- Covers the right centre wing of a survey aircraft, from the pod's side at y = 140 to a panel joint at y = 514.
- Datum: leading edge and chord line.
- Outer line, as corners (x, z, radius): (390, −0.9), (110, −17, 1000), (25, −14.5, 120), (0, −8.2, 11), (0, 8, 11), (24, 20.5, 90), (140, 37.5, 500), (390, 0.9).
- Ribs, 3 mm thick, begin at y = 140, 299, 458 and 511. They are cut back to suit the skin.
- A boom socket, y = 481 to 511, rises through the upper surface from x = 214 to beyond the trailing edge. An arm of it reaches outwards over the joint.
- Leads come up through a rubber grommet for a 10 mm hole at x = 235, y = 471.
- Mean air load: 480 Pa in a 4 g pull-up.
- Sun and dew. One per aircraft; 100 a year.

The outer line is given, so the question is how to make it without a mould. One sheet of 0.8 mm aircraft plywood is laser-cut flat, steamed over a form and glued to the ribs. It runs from the trailing edge round the nose and back, so there is no seam at the leading edge.

The nose decides the thickness. Its 11 mm radius is about 14 times 0.8 mm, which needs steam. Between ribs, 156 mm apart, 480 Pa bends a strip to about 14 MPa. At the trailing edge the two layers leave only 0.2 mm between them, so they close with a line of glue.

The upper side is cut away from x = 213 to the trailing edge, and from y = 480.8 to the joint. That clears the socket's side by 0.2 mm and lets its arm pass. The lower side stays whole there. Paint seals the wood.

CAD program (OpenSCAD, mm):

```openscad
// Right centre skin.

$fn = 96;

POD_HALF = 140;
CHORD = 390;
PLAY = 0.2;
SKIN = 0.8;
AIRFOIL = [
    [CHORD, -0.9], [110, -17, 1000], [25, -14.5, 120], [0, -8.2, 11],
    [0, 8, 11], [24, 20.5, 90], [140, 37.5, 500], [CHORD, 0.9]
];  // near NACA 2412
JOINT_Y = 514;
HINGE_X = 328;
LEAD_HOLE = [235, 471];
GROMMET_HOLE = 10;
BOOM_Y = 496;
SOCKET = 30;
SOCKET_STEP = 213;

ARC_STEPS = 32;  // facets in each bend of the airfoil
eps = 0.01;

function slope(a, b) = atan2(b.y - a.y, b.x - a.x);
function unit(v) = v / norm(v);
function left(v) = [-v.y, v.x];

BACK_END = AIRFOIL[len(AIRFOIL) - 1];
TOP_FALL = -slope(AIRFOIL[len(AIRFOIL) - 2], BACK_END);
AILERON_CHORD = (CHORD - HINGE_X) / cos(TOP_FALL);

// How far a station lies behind the hinge line, along the wing's back.
function on_back(x) = (x - HINGE_X) / cos(TOP_FALL);

// Points of an arc that turns from one direction to the next beneath its tip.
function bend(tip, before, after, r, shift) =
    let (
        angle = atan2(cross(before, after), before * after),
        side = sign(angle),
        radius = r - side * shift,
        start = tip - before * radius * tan(abs(angle) / 2),
        centre = start + left(before) * side * radius,
        heading = atan2(before.y, before.x)
    )
    [for (i = [0 : ARC_STEPS])
        let (a = heading + angle * i / ARC_STEPS)
        centre + side * radius * [sin(a), -cos(a)]];

// Straights and arcs through corners [x, y, radius], shifted to the left.
function rounded_line(corners, shift = 0) =
    let (
        spots = [for (c = corners) [c.x, c.y]],
        last = len(corners) - 1
    )
    [for (k = [0 : last])
        let (
            before = unit(k > 0 ? spots[k] - spots[k - 1] : spots[1] - spots[0]),
            after = k < last ? unit(spots[k + 1] - spots[k]) : before,
            tip = spots[k] + (left(before) + left(after)) * shift / (1 + before * after)
        )
        each len(corners[k]) < 3 ? [tip] : bend(tip, before, after, corners[k][2], shift)];

module block(x0, x1, y0, y1, z0, z1) {
    translate([x0, y0, z0])
        cube([x1 - x0, y1 - y0, z1 - z0]);
}

// The section of a sheet that lies to the left of a line through corners [x, y, radius].
module folded(corners, thickness) {
    one = rounded_line(corners);
    other = rounded_line(corners, thickness);
    polygon(concat(one, [for (k = [len(other) - 1 : -1 : 0]) other[k]]));
}

// One sheet from the trailing edge round the nose and back.
module wing_skin(y0, y1) {
    translate([0, y1, 0])
        rotate([90, 0, 0])
            linear_extrude(y1 - y0)
                folded(AIRFOIL, -SKIN);
}

// On the wing's flat back, at the hinge line.
module on_top() {
    translate([HINGE_X, 0, BACK_END.y + AILERON_CHORD * sin(TOP_FALL)])
        rotate([0, TOP_FALL, 0])
            children();
}

module right_centre_skin() {
    difference() {
        wing_skin(POD_HALF, JOINT_Y);
        on_top() {
            block(on_back(SOCKET_STEP), AILERON_CHORD + 1,
                  BOOM_Y - SOCKET / 2 - PLAY, JOINT_Y + eps, -SKIN - 0.02, 1);
            translate([on_back(LEAD_HOLE.x), LEAD_HOLE.y, -SKIN - 1])
                cylinder(d = GROMMET_HOLE, h = SKIN + 2);
        }
    }
}

right_centre_skin();
```
